An electric cylinder raises a survey staff by two arms that ride on it. A part is needed to join the cylinder's rod to both arms. Heights are from the gimbal's centre with the lift down; distances are from the staff's axis.

1. The arms end in flat faces at 49 mm, 40 mm wide and 10 mm high. Each has two M4 threads 24 mm apart, at heights 191 and 267 mm. Each arm carries a ring that guides it on the staff, with its middle at height 180 or 314 mm; the upper ring lifts the staff by a collar.
2. The rod's fork is 24 mm high and 40 mm wide, with its base at 55 mm. It has two M4 threads 30 mm apart at height 301 mm. The rod's axis is at 75 mm.
3. With the lift down, the cylinder's tube stands beside the part up to height 281 mm, its nearest face at 58.5 mm.
4. The cylinder can push with 300 N if the staff jams.
5. Five a year, outdoors.

Both neighbours offer parallel faces 6 mm apart, so a flat 6 mm plate of 6061-T6 joins them with no bends or machining of the faces. It also keeps 3.5 mm from the cylinder's tube. Low button heads fit in that gap; 4 mm cap heads would hit the tube.

The plate is 44 mm wide, 2 mm more than the arms and the fork on each side, and 131 mm long, from just under the lower arm to just above the fork.

In a jam, 300 N acts 23 mm from the plate's middle: 6.9 N m. Across the fork's two holes 35 mm of width remain, or 210 mm³, so the stress is 33 MPa.

The plate bends most at the upper arm. The push is 75 mm from the staff's axis, and the two rings, 134 mm apart, hold this 22.5 N m with 168 N each. The lower ring's force acts 87 mm below the upper arm's screws: 14.6 N m. Their holes also leave 35 mm of width, so the stress there is 70 MPa, less than a third of the 240 MPa at which 6061-T6 yields.

The outline is laser-cut. The six 4.5 mm holes are drilled in a jig, which brings the two arms nearly in line. The holes leave the M4 screws 0.25 mm of play each way, so the arms' screws are tightened with a length of staff through both rings.

The part in FreeCAD (millimetres):

```python
"""Lift web. Joins the lift arms to the fork (clevis) of the cylinder's rod: y runs up the staff from the gimbal's centre, and z away from the staff, from the arms' end faces 49 mm from its axis."""

import FreeCAD as App
import Part
from FreeCAD import Vector

EZ = Vector(0, 0, 1)
SIDES = (-1, 1)
CLEAR = {3: 3.4, 4: 4.5, 5: 5.5, 6: 6.6}
PLATE_T = 6
CYLINDER_DEAD = 105
CLEVIS_PIN = 20
CLEVIS_SCREWS = 30
GIMBAL_HUB_Z = (-8, 20)
LIFT_STROKE = 150
ARM_T = 10
ARM_W = 40
ARMS_Z = (186, 262)
ARM_SCREWS = 24
LIFT_BOTTOM = GIMBAL_HUB_Z[1] + PLATE_T + CLEVIS_PIN
LIFT_TOP = LIFT_BOTTOM + CYLINDER_DEAD + LIFT_STROKE

WEB_ARM_SCREWS = [Vector(s * ARM_SCREWS / 2, z + ARM_T / 2, 0) for z in ARMS_Z for s in SIDES]
WEB_CLEVIS_SCREWS = [Vector(s * CLEVIS_SCREWS / 2, LIFT_TOP, 0) for s in SIDES]
WEB_HOLES = [Part.makeCylinder(CLEAR[4] / 2, PLATE_T, p, EZ) for p in WEB_ARM_SCREWS + WEB_CLEVIS_SCREWS]

wide = ARM_W / 2 + 2
bottom = ARMS_Z[0] - 3
web = Part.makeBox(2 * wide, LIFT_TOP + 13 - bottom, PLATE_T, Vector(-wide, bottom, 0))
corners = [e for e in web.Edges if e.BoundBox.ZLength > PLATE_T / 2]
web = web.makeFillet(3, corners)
web = web.cut(WEB_HOLES)

result = web
Part.show(result)
```
